- Middle of three telescoping members in a server rail; 200,000 a year, dry indoor air.
- x from the front post, y from the centreline, z from the fixed member's back.
- Rolls on 3 mm balls at y ±16.7, z 4.96; carries others at y ±13.2, z 6.98.
- Closed, runs from x 34 to buffers at 688. A tail continues to 713 between them (20 clear).
- Within y ±10, fixed parts reach z 2.4. The next member's web is at 9.44.
- 3 mm rivets at x/y: catch 111 and 120/−1.5; latch 633/−2.5; its spring 610/5.4; stop stud 645/−6.3; rear plate 674 and 708.5/±4.5.
- Openings: latch nose x 598–606, y −5 to 1; guide barb x 37–41, y ±3.
- Ball cage: stop its rear end at x 531; click it forward at 112/6.5.
- Slides 320, then carries 60 N·m on edge.

Two rows of balls a side and little depth suggest one wall between them. The flange is an S with a race of radius 1.52 on each face, each wrapping 60° of its ball.

I roll it from 1.0 mm S355 strip and zinc plate it. The web gives about 1,800 mm⁴ and the flanges 3,500, so 60 N·m makes about 180 MPa at 15.7 from the centre, half of yield. The last rolls size the races.

The web is raised 1.6 above the flanges' feet, to z 3.1, which clears the fixed parts at 2.4. Behind x 688 it narrows to a 17 wide tongue that passes the buffers.

Small features are pressed from the strip itself once the cage is in: crimps at the races' rear ends, two 0.6 steps that stop the cage, and a dimple 0.45 high for its click.

The model, in FreeCAD:

```python
"""Middle member."""

import FreeCAD as App
import Part
from FreeCAD import Vector
from math import cos, radians, sin

T = 1
ROLL_BEND = 0.8
CRIMP = 0.6
RIVET_HOLE = 3.1
RACE_R = 1.52
WRAP = 30
NOSE, MIDDLE_Z, HAT_Z, HAT_Y = ROLL_BEND + T, 1.5, 3.1, 9.5
SIN, COS = sin(radians(WRAP)), cos(radians(WRAP))
INNER_BALL_Y = 13.2
OUTER_BALL_Y = INNER_BALL_Y + (2 * RACE_R + T) * COS
OUTER_BALL_Z = MIDDLE_Z + NOSE + (NOSE + RACE_R) * SIN
INNER_BALL_Z = OUTER_BALL_Z + (2 * RACE_R + T) * SIN
TOP = INNER_BALL_Z + (NOSE + RACE_R) * SIN + NOSE   # the chassis face
DECK = HAT_Z + T
INNER_BALLS = [250 + 12 * k for k in range(24)]
CAGE_END = 5
CAGE_X = (INNER_BALLS[0] - CAGE_END, INNER_BALLS[-1] + CAGE_END)
DETENT_REACH = 12
DETENT_Y = 6.5
DETENT_D = 2
DETENT_H = 0.45
FRONT = 34
MIDDLE_END = 688
TONGUE_END = 713
INNER_STROKE = 345
ENTRY_BARB = (37.5, 41, 2.5, 0.8)
TRAP_X = 460
PAWL_OFF = 24.5
PAWL_REACH = 20
CATCH_L = 8
CATCH_FOOT = 17
CATCH_RIVETS = [(-4.5, -1.5), (4.5, -1.5)]
CATCH_X = TRAP_X + PAWL_OFF - PAWL_REACH - CATCH_L / 2 - INNER_STROKE
LATCH_AT = (633, -2.5)
LATCH_SWING = 5
LATCH_BLADE = 1.2
LATCH_NOSE = (-35, -29)
LATCH_TOE = 2
LATCH_PIN = (610, 5.4)
STUD_AT = (645, -6.3)
MIDDLE_PRONG_RIVETS = [(x, y) for x in (674, 708.5) for y in (-4.5, 4.5)]


def strip(t, path, start):
    """The two sides of a bent strip, as points at the start and at the middle and end of each leg.

    In path, which follows the middle line, a number is a flat, (angle, inside radius) a bend.
    """
    (u, v), a = start, 0
    right = [(u, v - t / 2)]
    left = [(u, v + t / 2)]
    for leg in path:
        if isinstance(leg, tuple):
            half = radians(leg[0]) / 2
            step = 2 * (leg[1] + t / 2) * sin(abs(half) / 2)
        else:
            half, step = 0, leg / 2
        for _ in range(2):
            u += step * cos(a + half / 2)
            v += step * sin(a + half / 2)
            a += half
            right.append((u + t / 2 * sin(a), v - t / 2 * cos(a)))
            left.append((u - t / 2 * sin(a), v + t / 2 * cos(a)))
    return right, left


def channel(t, path, z, x0, x1):
    """A symmetric section from x0 to x1: path is one half, and z the underside of its web."""
    right, left = [[Vector(x0, u, v) for u, v in side] for side in strip(t, path, (0, z + t / 2))]

    def edge(side, i):
        start, middle, end = side[2 * i:2 * i + 3]
        if isinstance(path[i], tuple):
            return Part.Arc(start, middle, end).toShape()
        return Part.LineSegment(start, end).toShape()

    edges = [edge(right, i) for i in range(len(path))]
    edges.append(Part.LineSegment(right[-1], left[-1]).toShape())
    edges += [edge(left, i) for i in reversed(range(len(path)))]
    edges.append(Part.LineSegment(left[0], right[0]).toShape())
    half = Part.Face(Part.Wire(edges)).extrude(Vector(x1 - x0, 0, 0))
    return half.fuse(half.mirror(Vector(0, 0, 0), Vector(0, 1, 0))).removeSplitter()


def joggle(t, r, rise, angle):
    """The path of a step in a strip, and how far it runs."""
    a, middle, turn = radians(angle), r + t / 2, angle if rise > 0 else -angle
    flat = (abs(rise) - 2 * middle * (1 - cos(a))) / sin(a)
    return [(turn, r), flat, (-turn, r)], 2 * middle * sin(a) + flat * cos(a)


def patch(x0, x1, y0, y1, r=0):
    """A rectangular punch between its edges."""
    punch = Part.makeBox(x1 - x0, y1 - y0, TOP, Vector(x0, y0, 0))
    if not r:
        return punch
    upright = [e for e in punch.Edges if e.BoundBox.ZLength > TOP / 2]
    return punch.makeFillet(r, upright)


def half_shear(part, size, centre, shift):
    """The part with the metal in a box pushed aside, as a staking punch leaves it."""
    region = Part.makeBox(*size, Vector(*centre) - Vector(*size) * 0.5)
    pushed = part.common(region).translated(Vector(*shift))
    return part.cut(region).fuse(pushed).removeSplitter()


step, run = joggle(T, ROLL_BEND, MIDDLE_Z - HAT_Z, 40)
nose_y = OUTER_BALL_Y - (NOSE + RACE_R) * COS
path = [HAT_Y, *step, nose_y - HAT_Y - run, (90 + WRAP, ROLL_BEND), (-2 * WRAP, RACE_R), (2 * WRAP, RACE_R), 1.1]
(x, y), (nose0, nose1), (barb0, barb1, barb_y, _) = LATCH_AT, LATCH_NOSE, ENTRY_BARB
swing = radians(LATCH_SWING)
swung_y = nose0 * sin(swing) + (LATCH_BLADE - 0.6) * cos(swing)
holes = [(CATCH_X + u, v) for u, v in CATCH_RIVETS] + [LATCH_AT, LATCH_PIN, STUD_AT, *MIDDLE_PRONG_RIVETS]
punches = [
    patch(MIDDLE_END, TONGUE_END + 2, -20, -8.5),
    patch(MIDDLE_END, TONGUE_END + 2, 8.5, 20),
    *[Part.makeCylinder(RIVET_HOLE / 2, TOP, Vector(u, v, 0)) for u, v in holes],
    # the latch's nose swings in here
    patch(x + nose0 - 0.3, x + nose1 + LATCH_TOE + 0.3, y + swung_y, y + 3.5, 0.5),
    # for the entry guide's barb
    patch(barb0 - 0.2, barb1 + 0.3, -barb_y - 0.7, barb_y + 0.7, 0.5),
]
member = channel(T, path, HAT_Z, FRONT, TONGUE_END)
for punch in punches:
    member = member.cut(punch)

for side in (-1, 1):    # crimps at the ends of the races, and stops that set the inner cage as the rail shuts
    member = half_shear(member, (6, 3, 4), (MIDDLE_END - 3, side * 15, INNER_BALL_Z + 2), (0, -side * CRIMP, 0))
    member = half_shear(member, (4, 3, 1.6), (MIDDLE_END - 10, side * 15, OUTER_BALL_Z), (0, side * CRIMP, 0))
    member = half_shear(member, (3, 5, 3 * T), (CAGE_X[1] + 0.5 + 1.5, side * 5.5, DECK), (0, 0, CRIMP))

# A dimple holds the inner cage forward, against the catch, while the server is out
dimple = Part.makeCone(
    DETENT_D / 2, DETENT_D / 2 - 0.3, DETENT_H,
    Vector(CATCH_X + CATCH_FOOT / 2 - DETENT_REACH, DETENT_Y, 0),
)
result = member.fuse(dimple.translated(Vector(0, 0, DECK))).cut(dimple.translated(Vector(0, 0, HAT_Z)))
Part.show(result)
```
